- Carries the rotor of a 50 Hz alternator at 1,500 rpm. Datum: x 0 at the engine's joint face, the alternator at -x.
- Coupling discs, bore 100: x 11 to 16, with a clamp ring to 28.
- Coupling hub, bore 130: -89 to 11; key 32 x 18 x 80.
- Pole core, bore 140: -970 to -450; key 36 x 20 x 400.
- Grease cap, bore 109: -1,151 to -1,141.
- Bearing 6318, bore 90: -1,210 to -1,167.
- Exciter and rectifier, bore 80: -1,400 to -1,265; key 22 x 14 x 90.
- Magnet hub, bore 50: -1,480 to -1,450.
- Two 16 mm² leads must pass under the bearing, from -1,430 to -1,060.
- Torque 4,520 N m; 40 kN m for an instant in a short circuit.
- 60 a year.

Everything must slide on from one end or the other, so the diameters fall both ways from a 155 collar between core and hub. The core comes on from the bearing's end and stops at the collar; the hub comes from the other end.

The hub's seat is the weakest place under full torque. Counting only the round of 119 below its keyseat, 40 kN m gives 121 N/mm² in shear. C45 of this size yields at about 160.

The round holds, but the hub's fit as drawn does not. At 0.09 over size the hub, 240 across and also of C45, presses on the seat with 51 N/mm², which at a friction of 0.15 grips 20 kN m. The other 20 would bear on the key's straight side in the hub, 48 x 7, with about 900 N/mm², and C45 yields at about 275. Before the shaft is made, the hub's seat must be changed to 0.18 over size, 130.18: that doubles the grip to 40 kN m and stresses the hub to about 256.

The shaft is turned from bar. As drawn, the seats are ground 0.09 over size for core and hub, 0.04 for exciter and magnet hub, and 0.02 for the bearing. Before the core's seat the shaft drops to 136, so the core slides freely until the last 520. Circlip grooves hold the bearing, rectifier and magnet hub.

A 24 bore from the end, with two cross holes of 22, takes the leads. Under the bearing it costs less than 1% of the bending stiffness.

CAD program (CadQuery, mm):

```python
"""Rotor shaft."""

import cadquery as cq

SAE_FLOOR = 15.7
CORE_X = -710
CORE_L = 520
SHRINK = 0.09
LIGHT_PRESS = 0.04
CORE_SEAT, HUB_SEAT, EXCITER_SEAT, PILOT_SEAT, SHAFT_COLLAR = 140, 130, 80, 50, 155
DISC_T = 1.5
DISCS = 3
DISC_BORE = 100
HUB_L = 100
CLAMP_T = 12
HUB_FACE = SAE_FLOOR - DISCS * DISC_T
MAIN_BEARING, MAIN_BEARING_X = (90, 190, 43), -1210  # 6318
EXCITER_X = -1300
EXCITER_L = 70
RECTIFIER_X = -1385
RECTIFIER_BACK = -15
PILOT_X = -1465
PILOT_L = 30
SHAFT_X0, SHAFT_X1 = PILOT_X - PILOT_L / 2 - 7, SAE_FLOOR + CLAMP_T - 1
LEAD_BORE, LEAD_HOLE_X = 24, (-1430, -1060)  # the field's leads pass under the bearing in the shaft
KEY_SIZES = {80: (22, 14, 9), 130: (32, 18, 11), 140: (36, 20, 12)}  # DIN 6885, by the keyed diameter: width, height, depth of the seat
SHAFT_KEYS = {"Hub key": (HUB_SEAT, 80, HUB_FACE - HUB_L / 2),
              "Core key": (CORE_SEAT, 400, CORE_X), "Exciter key": (EXCITER_SEAT, 90, EXCITER_X - 20)}  # shaft, length, middle


def turned(profile):
    """A profile of (along, radius), revolved about X."""
    return cq.Workplane("XY").polyline(profile).close().revolve(360, (0, 0, 0), (1, 0, 0))


def steps(start, *lands):
    """The profile of a stepped shaft: each land is (diameter, where it ends)."""
    profile = [(start, 0)]
    for d, end in lands:
        profile += [(profile[-1][0], d / 2), (end, d / 2)]
    return [*profile, (profile[-1][0], 0)]


def rims(body, places, pick):
    """The largest (pick=max) or smallest (pick=min) round edge at each x."""
    circles = body.edges("%CIRCLE").vals()
    return body.newObject([
        pick((e for e in circles if abs(e.Center().x - x) < 0.01), key=lambda e: e.radius())
        for x in places
    ])


def key_seat(shaft, length, x):
    w, _, depth = KEY_SIZES[shaft]
    return (
        cq.Workplane("XY", origin=(x, 0, shaft / 2 - depth))
        .rect(length, w)
        .extrude(depth + 1)
        .edges("|Z")
        .fillet(w / 2 - 0.1)
    )


SHAFT_CLIPS = {50: (47, 2, 5.1), 80: (76.5, 2.5, 7.4), 90: (86.5, 3, 8.2)}  # DIN 471: groove, thickness, width
GROOVE_PLAY = 0.15


def clip_groove(d, sizes, face, way):
    """Two lands for steps(): d up to a circlip's groove, and the groove, which lies that way from the face."""
    groove, t, _ = sizes
    a, b = sorted((face, face + way * (t + GROOVE_PLAY)))
    return (d, a), (groove, b)


CENTRE_HOLE = [(0, 0), (0, 6.6), (6, 3.15), (14, 3.15), (14, 0)]  # DIN 332 A 6.3

bore, _, width = MAIN_BEARING
pilot, exciter, journal = PILOT_SEAT + LIGHT_PRESS, EXCITER_SEAT + LIGHT_PRESS, bore + 0.02  # the bearing's seat is m5
core_start = CORE_X - CORE_L / 2 - 2
lands = [
    *clip_groove(PILOT_SEAT - 0.1, SHAFT_CLIPS[PILOT_SEAT], PILOT_X - PILOT_L / 2, -1),
    (pilot, PILOT_X + PILOT_L / 2),
    (70, RECTIFIER_X + RECTIFIER_BACK - 9),
    *clip_groove(EXCITER_SEAT - 0.1, SHAFT_CLIPS[EXCITER_SEAT], RECTIFIER_X + RECTIFIER_BACK, -1),
    (exciter, EXCITER_X + EXCITER_L / 2),
    *clip_groove(bore - 0.2, SHAFT_CLIPS[bore], MAIN_BEARING_X, -1),
    (journal, MAIN_BEARING_X + width),
    (108, -1100),
    (CORE_SEAT - 4, core_start),
    (CORE_SEAT + SHRINK, CORE_X + CORE_L / 2),
    (SHAFT_COLLAR, HUB_FACE - HUB_L),
    (HUB_SEAT + SHRINK, HUB_FACE - 2),
    (DISC_BORE - 0.06, SHAFT_X1),
]
shaft = turned(steps(SHAFT_X0, *lands))

# Outside corners get a chamfer, inside ones a radius. Steps under 2 stay sharp.
shoulders = [
    x for (d, x), (following, _) in zip(lands, lands[1:])
    if abs(following - d) / 2 >= 2 and x != core_start
]
shaft = rims(shaft, [SHAFT_X0, *shoulders, SHAFT_X1], max).chamfer(1.5)
shaft = rims(shaft, [core_start], max).chamfer(0.9)  # the low step up to the core's seat
shaft = rims(shaft, shoulders, min).fillet(1)
shaft = rims(shaft, [core_start], min).fillet(0.8)

for key in SHAFT_KEYS.values():
    shaft = shaft.cut(key_seat(*key))

r, end = LEAD_BORE / 2, LEAD_HOLE_X[1] + LEAD_BORE / 2 + 1
lead_bore = turned([(SHAFT_X0, 0), (SHAFT_X0, r + 2), (SHAFT_X0 + 3.5, r), (end, r), (end, 0)])
centre_hole = turned([(SHAFT_X1 - along, radius) for along, radius in CENTRE_HOLE])
lead_holes = (
    cq.Workplane("XZ")
    .pushPoints([(x, 0) for x in LEAD_HOLE_X])
    .circle((LEAD_BORE - 2) / 2)
    .extrude(-SHAFT_COLLAR)
)

result = shaft.cut(lead_bore).cut(centre_hole).cut(lead_holes)
```
